- Job: in the waist of a welding robot, take the drive from a large spur wheel to the two planet gears of a reducer, while turning round a fixed cable tube.
- Datum: the gear's lower face; heights go up from it.
- Planets: module 1.25, 36 teeth, 67.5 mm from the axis, at 0 to 8 mm. The reduction asks for two turns of a planet to one of this gear.
- Spur wheel: bore 86.00 mm, root circle 169 mm, at 9 to 22 mm. It must turn with this gear.
- Two ball bearings 60 × 78 × 10 mm on the tube, at 0 to 10 and 14 to 24 mm.
- Ceiling of the room: 26 mm.
- Load: 50 N m when the motor's brake closes; up to 1,120 rpm, in grease.
- 1,500 a year.

Two to one with 36-tooth planets means 72 teeth, which at module 1.25 also fits the 67.5 mm centres. The teeth are 9 mm wide and cover the planets' 8.

The piece is a sleeve, turned from hollow bar, because the tube and both bearings lie inside it. A 4 mm rib of 73 mm bore keeps the bearings apart. Between the bearing seat and the tooth roots, 86.9 mm across, 4.4 mm of metal remains.

That is too little for a key, so the spur wheel is pressed on. Its seat is 86.05 mm, and the end of the teeth is its stop. The 0.05 mm of interference gives about 10 MPa, which holds 10 × 3,500 mm² × 0.12 × 43 mm = 180 N m against the 50 needed.

16MnCr5 is hobbed and case-hardened for the teeth, then the spur wheel's seat is ground. Pressing the wheel on closes the bore under it by 2 × 10 × 86² × 78 / (210,000 × (86² − 78²)) = 0.04 mm, which would pinch the upper bearing. So both bearing seats are ground to 77.99 mm only after that, with the wheel in place.

The model, in build123d:

```python
"""Centre gear. Its lower face, the datum, lies at z = 281, and up is +z."""

import math
from typing import NamedTuple
from build123d import *

UP = Plane.XY
KEYS = {8: (2, 1.2, 1), 12: (4, 2.5, 1.8), 14: (5, 3, 2.3), 19: (6, 3.5, 2.8), 70: (6, 3.5, 2.8)}  # DIN 6885: width, depth in shaft and hub; the thin-walled 70 takes the key of a 19
LEAD_IN = 0.4
M6_FIT = 0.01


def polar(radius, angle, about=(0, 0)):
    return about[0] + radius * math.cos(math.radians(angle)), about[1] + radius * math.sin(math.radians(angle))


class Round(NamedTuple):
    """A turned shape from z = start: steps of (diameter, up to z), outside and inside."""
    start: float
    outside: tuple
    inside: tuple = ()

    @property
    def end(self):
        return self.outside[-1][1]


class Teeth(NamedTuple):
    module: float
    count: int
    start: float
    end: float
    thinned: float = 0.06  # modules off each tooth: a mesh bears 0.165 modules of growth, ovality and centre error before it binds

    @property
    def radius(self):
        return self.module * self.count / 2

    @property
    def tip(self):
        return self.module * (self.count + 2)

    @property
    def backlash(self):
        return self.thinned * self.module


class Reducer(NamedTuple):
    """A two-stage cycloidal reducer; z = 0 is its case's mounting face, and the output lies toward +z. Only the sun's teeth are given in the centre gear's own z."""
    d: int
    spigot: int
    case: int
    length: int
    pin_circle: int
    pins: int
    disc: float
    bore: int
    eccentric: int
    sun: Teeth
    planet: Teeth
    torque: int

    @property
    def output(self):
        return self.pin_circle - 14

    @property
    def cranks(self):
        return self.sun.radius + self.planet.radius

    @property
    def layers(self):
        """Where each disc and the output flange begin."""
        return [5.5 + k * (self.disc + 0.5) for k in range(3)]


J1_REDUCER = Reducer(226, 186, 48, 54, 176, 64, 12, 68, 22, Teeth(1.25, 72, 281, 290), Teeth(1.25, 36, -14, -6), 490)
J1_SUN = Round(281, ((J1_REDUCER.sun.tip, 290), (86.05, 305)), ((78 - M6_FIT, 291), (73, 295), (78 - M6_FIT, 305)))


def outline(circles, less=0):
    """The convex face round circles (u, v, r) that are listed anticlockwise, drawn in by less."""
    circles = [(u, v, r - less) for u, v, r in circles]
    if len(circles) == 1:
        return Face(Wire.make_circle(circles[0][2], Plane(circles[0][:2])))
    pairs = list(zip(circles, circles[1:] + circles[:1]))
    normals = [math.degrees(math.atan2(b[1] - a[1], b[0] - a[0]) - math.acos((a[2] - b[2]) / math.dist(a[:2], b[:2]))) for a, b in pairs]
    rim = []
    for (a, b), this, following in zip(pairs, normals, normals[1:] + normals[:1]):
        rim.append(Edge.make_line(polar(a[2], this, a), polar(b[2], this, b)))
        if b[2]:
            rim.append(Edge.make_three_point_arc(*(polar(b[2], this + k * ((following - this) % 360), b) for k in (0, 0.5, 1))))
    return Face(Wire(rim))


def polygon(points):
    return Face(Wire.make_polygon(points))


def prism(side, shape, start, end, mode=Mode.ADD):
    shapes = shape if isinstance(shape, list) else [shape]
    extrude([side.offset(start) * face for face in shapes], amount=end - start, dir=side.z_dir, mode=mode)


def machine(cuts, side=None):
    """Cuts the features; seats get a lead-in, and blind threads the tap drill's run-out and point."""
    for cut in cuts:
        plane, r = side or cut.side, cut.d / 2
        if cut.kind in ("flat", "pocket"):
            prism(plane, outline(cut.at), cut.top, cut.floor, Mode.SUBTRACT)
            continue
        if cut.kind == "groove":
            prism(plane, outline(cut.at, -r) - outline(cut.at, r), cut.top, cut.floor, Mode.SUBTRACT)
            continue
        wall = [(r + LEAD_IN, cut.top), (r, cut.top + cut.down * LEAD_IN)] if cut.kind == "seat" else [(r, cut.top)]
        end = [(0, cut.floor)]
        if cut.blind:
            core, more = (r - cut.pitch / 2, 2 * cut.pitch) if cut.kind == "tap" else (r - 0.1, 1)
            end = [(core, cut.floor), (core, cut.floor + cut.down * more), (0, cut.floor + cut.down * (more + 0.364 * core))]
        tool = Solid.revolve(Plane.XZ * polygon([(0, cut.top), *wall, (r, cut.floor), *end]), 360, Axis.Z)
        add([plane.location * Pos(*p) * tool for p in cut.at], mode=Mode.SUBTRACT)


def contour(start, steps, way, lead=LEAD_IN):
    """The (r, z) points along turned steps, with a lead-in on each outer corner; way is 1 outside and -1 inside."""
    points, radii = [], [d / 2 for d, _ in steps]
    for k, (r, (_, end)) in enumerate(zip(radii, steps)):
        before = lead if k == 0 else min(lead, max(0, way * (r - radii[k - 1]) - 0.1))
        after = lead if k == len(steps) - 1 else min(lead, max(0, way * (r - radii[k + 1]) - 0.1))
        points += [(r - way * before, start), (r, start + before)] if before else [(r, start)]
        points += [(r, end - after), (r - way * after, end)] if after else [(r, end)]
        start = end
    return points


def profile(shape):
    """The outside and inside contours of a Round."""
    return contour(shape.start, shape.outside, 1), contour(shape.start, shape.inside, -1)


def turn(outside, inside=()):
    inside = inside or [(0, outside[0][1]), (0, outside[-1][1])]
    revolve(Plane.XZ * polygon([*outside, *inside[::-1]]), Axis.Z)


def half_gap(module, count, r, backlash):
    """Half the angle of an involute tooth gap at radius r; 20 degrees pressure angle."""
    involute = lambda a: math.tan(a) - a
    pitch, pressure = module * count / 2, math.radians(20)
    return math.degrees(math.pi / 2 / count + backlash / 2 / pitch - involute(pressure) + involute(math.acos(min(1, pitch * math.cos(pressure) / r))))


def gap_face(flank):
    """A tooth gap from the points of one flank, root first; the last four are an arc and its run-out."""
    other = [(x, -y) for x, y in flank]
    rim = [Edge.make_line(flank[0], other[0]), Edge.make_line(flank[-1], other[-1])]
    for points in flank, other:
        rim += [Edge.make_three_point_arc(*points[-4:-1]), Edge.make_line(*points[-2:])]
        rim += [Edge.make_line(*points[:2])] if len(points) > 4 else []
    return Face(Wire(rim))


def hob(teeth):
    """Spur teeth, one of them on +x. They are finish-hobbed, not ground"""
    root, tip = teeth.radius - 1.25 * teeth.module, teeth.tip / 2
    low = max(root, teeth.radius * math.cos(math.radians(20)))
    radii = [root] * (low > root) + [low, teeth.radius, tip + 0.05, tip + 0.3 * teeth.module]
    gap = gap_face([polar(r, half_gap(teeth.module, teeth.count, r, teeth.backlash)) for r in radii])
    prism(UP, [Rot(0, 0, 360 * (k + 0.5) / teeth.count) * gap for k in range(teeth.count)], teeth.start, teeth.end, Mode.SUBTRACT)


def keyway(bore, start, end):
    width, _, depth = KEYS[bore]
    prism(UP, polygon([(0, -width / 2), (bore / 2 + depth, -width / 2), (bore / 2 + depth, width / 2), (0, width / 2)]), start, end, Mode.SUBTRACT)


shape = J1_SUN
cuts = ()
teeth = J1_REDUCER.sun
key = None

with BuildPart() as piece:
    turn(*profile(shape))
    if teeth:
        hob(teeth)
    if key:
        keyway(*key)
    machine(cuts)

result = piece.part
```
